- On a turning platform, the free ends of leads for later equipment must not lie about on the deck. They need an upright holder, open at the top.
- It should take four plugs up to 50 mm across, side by side, and keep about 150 mm of each lead upright.
- It stands on a steel turntable 25 mm thick, which closes it below.
- Its centre is 110 mm from the flat side of a column. The turntable's edge is at least 110 mm from the centre on the other side.
- Load: a fitter's boot. Spatter and dust.
- Quantity: 20 a year.

Four 50 mm plugs in a square need 100 x 100 mm inside. Square tube of 120 x 120 x 5 mm gives 110 mm clear, and it is a stock section: one saw cut at each end and a rounded top edge make the piece. Folded sheet would add a seam for no gain.

The length is 150 mm, as the leads need. S235 welds straight to the turntable, and the 5 mm wall stands a boot and takes a fillet weld without burning through.

The tube reaches 60 mm from its centre. That leaves 50 mm to the column's side, and as much to the turntable's edge. Beside the column the slot is 150 mm deep, so a torch can lean only about 18 degrees there, too little for a sound fillet. The tube is therefore welded on its other three sides. A boot's push of 1 kN at the top gives 150 N m, and the two 120 mm welds square to the column take that alone with about 10 MPa at a throat of 3 mm. No holes are needed, because the leads come in from above. They bend over the top edge, which would cut their sheaths and a fitter's hands if it stayed as the saw leaves it. So it is rounded to 1 mm, inside and out, before the tube is painted.

The part in CadQuery (millimetres):

```python
"""Cable duct."""

import cadquery as cq

width, height, wall = 120, 120, 5
length = 150

outer = (
    cq.Workplane("XY")
    .rect(width, height)
    .extrude(length)
    .edges("|Z")
    .fillet(2 * wall)
)
bore = (
    cq.Workplane("XY")
    .rect(width - 2 * wall, height - 2 * wall)
    .extrude(length)
    .edges("|Z")
    .fillet(wall)
)

result = outer.cut(bore).faces(">Z").edges().fillet(1)  # the leads bend over the top edge
```
